The main earth connections in a switchboard section meet on this conductor, which lies on a painted steel channel 896 mm long with a 50.8 mm wide top. Positions run from the section's middle along the channel's centre line. M10 bolts fix the connections: a bonding jumper at -327.0 and -282.6 mm, five cable lugs from 246 to 358 mm at 28 mm pitch, and a link to a neighbouring section at +398 mm, with the same provision at -398 mm. Two earth wires share a ring terminal under an M5 screw at -370 mm. Normally no current flows; a ground fault can bring 50 kA for three cycles, 0.05 s. Make 1000 a year.

Only the fault sizes this bar. I take 50.8 x 6.35 mm copper, as wide as the channel it lies on, 323 mm² in full section. At an 11 mm bolt hole (50.8 - 11) x 6.35 = 253 mm² remain. There 50 kA makes 198 A/mm², which heats copper by about 200 K a second, so some 10 K in 0.05 s.

The bar is 824 mm long and ends 14 mm beyond its outermost holes. It is sawn from flat bar, drilled in a jig and tinned, because lugs and jumper are bolted straight onto it.

Nine 11 mm holes let the M10 bolts pass through bar and channel together, so the bolts that hold the connections also hold the bar. The earth wires' screw has an M5 thread cut in the copper, so it can be undone without a nut underneath.

The model, in FreeCAD:

```python
"""Ground bus."""

import FreeCAD as App
import Part
from FreeCAD import Vector

M10_CLEAR = 11
RAIL_HALF = 412
BAR_T = 6.35
POLE_PITCH = 152.4
NEUTRAL_X = -2 * POLE_PITCH
NEMA_PITCH = 44.45
SPLICE_X = 398
GROUND_W = 50.8
GROUND_LUG_XS = [246 + 28 * k for k in range(5)]  # one for each conduit, and one for the grounding electrode
GROUND_BOLT_XS = [NEUTRAL_X - NEMA_PITCH / 2, NEUTRAL_X + NEMA_PITCH / 2, *GROUND_LUG_XS, SPLICE_X]
TAP_SCREW_D = 5
EARTH_TAP_X = -370


def holes(points, d, depth):
    """Holes square to the XY plane, to that depth on both sides of it."""
    return [Part.makeCylinder(d / 2, 2 * depth, Vector(x, y, -depth)) for x, y in points]


def grid(xs, ys):
    return [(x, y) for x in xs for y in ys]


part = Part.makeBox(2 * RAIL_HALF, GROUND_W, BAR_T, Vector(-RAIL_HALF, -GROUND_W / 2, 0))
part = part.cut(holes(grid([-SPLICE_X, *GROUND_BOLT_XS], [0]), M10_CLEAR, BAR_T))
part = part.cut(holes([(EARTH_TAP_X, 0)], TAP_SCREW_D, BAR_T))

result = part
Part.show(result)
```
